The rear end of a machine's body needs an outer skin that joins its two side covers. People walk past it in a narrow aisle.

Measured from the plane where the side covers end:
1. The side covers' outer faces are 1950 mm apart. They are 260 mm high and 1.52 mm thick, and the new skin continues them flush.
2. Frame beams end 57 mm behind the plane, and brackets on them reach 61.8 mm. The brackets lie within 910 mm of the middle, the beams within 926 mm.
3. The skin may reach 90 mm behind the plane.
4. A flat plate closes it at the top and another at the bottom; both are fitted to its inside and stiffen it, and the top one is screwed to the frame.
5. The outer corners must be rounded by at least 40 mm, and no screws may show on the back.

What is asked for is a plain band round the machine's end, so I make it from one strip of 1.52 mm DC01, the side covers' thickness. It is 260 mm high and forms a shallow U, 1950 mm wide and 70 mm deep.

The depth comes from the brackets. They reach 61.8 mm, and the skin's inner face lies at 68.5 mm, so 6.7 mm stay free.

The corners have an outside radius of 50 mm. That leaves 20 mm of straight sheet before each side cover, enough to line the faces up. The bend lines are only 260 mm long, so they are easy to form in spite of the part's width.

A back this long would drum by itself. The top and bottom plates are welded along its edges and hold it flat, so it needs no folded rims. It has no holes either, because the top plate takes the fixings.

The model, in build123d:

```python
"""Rear cover, drawn in the machine's place: x from its middle, y from its front edge to the rear, z up from the floor.

The side covers end at y = 3430 (FAIRING_END), and the skin's lower edge is at z = 420 (WAIST).
"""

import math
from build123d import *

SHEET, BEND = 1.52, 2  # 16 gauge cover sheet and its inside radius
LENGTH, HALF_WIDTH = 3500, 975
TOP = 680
WAIST = 420
TAIL_R = 50
FAIRING_END = 3430
X = Vector(1, 0, 0)
Y = Vector(0, 1, 0)
Z = Vector(0, 0, 1)


def outline(points):
    """A face through corners (u, v) or (u, v, radius)."""
    spots, corners, edges = [Vector(*p[:2]) for p in points], [], []
    for k, (spot, point) in enumerate(zip(spots, points)):
        back, ahead = (spots[k - 1] - spot).normalized(), (spots[(k + 1) % len(spots)] - spot).normalized()
        radius, half = point[2] if len(point) > 2 else 0, math.radians(back.get_angle(ahead)) / 2
        leg = radius / math.tan(half)
        corners.append((spot + back * leg, spot + (back + ahead).normalized() * (radius / math.sin(half) - radius) if radius else None, spot + ahead * leg))
    for (start, crown, end), following in zip(corners, corners[1:] + corners[:1]):
        if crown is not None:
            edges.append(Edge.make_three_point_arc(start, crown, end))
        if (following[0] - end).length > 1e-6:
            edges.append(Edge.make_line(end, following[0]))
    return Face(Wire(edges))


def folded(points, t=SHEET, r=BEND):
    """The section of a folded sheet, whose metal lies left of the line; a third number is that bend's inside radius."""
    spots = [Vector(*p[:2]) for p in points]
    lefts = [Z.cross(b - a).normalized() for a, b in zip(spots, spots[1:])]
    near, far = [], []
    for k, spot in enumerate(spots):
        before, after = lefts[max(k - 1, 0)], lefts[min(k, len(lefts) - 1)]
        turn, inside = before.cross(after).Z, points[k][2] if len(points[k]) > 2 else r
        radii = (0, 0) if abs(turn) < 1e-9 else (inside + t, inside) if turn > 0 else (inside, inside + t)
        other = spot + (before + after) * (t / (1 + before.dot(after)))
        near.append((spot.X, spot.Y, radii[0]))
        far.append((other.X, other.Y, radii[1]))
    return outline(near + far[::-1])


def pull(faces, axis, span, mode=Mode.ADD):
    """Extrudes a section, or a list of them, along x (drawn in y, z), y (in x, z) or z (in x, y)."""
    plane, way = {"x": (Plane.YZ.offset(span[0]), X), "y": (Plane.XZ.offset(-span[0]), Y), "z": (Plane.XY.offset(span[0]), Z)}[axis]
    extrude(Sketch(faces if isinstance(faces, list) else [faces]).moved(plane.location), amount=abs(span[1] - span[0]), dir=way * math.copysign(1, span[1] - span[0]), mode=mode)


r = TAIL_R - SHEET
with BuildPart() as cover:
    pull(folded([(HALF_WIDTH, FAIRING_END), (HALF_WIDTH, LENGTH, r), (-HALF_WIDTH, LENGTH, r), (-HALF_WIDTH, FAIRING_END)]), "z", (WAIST, TOP))

result = cover.part
```
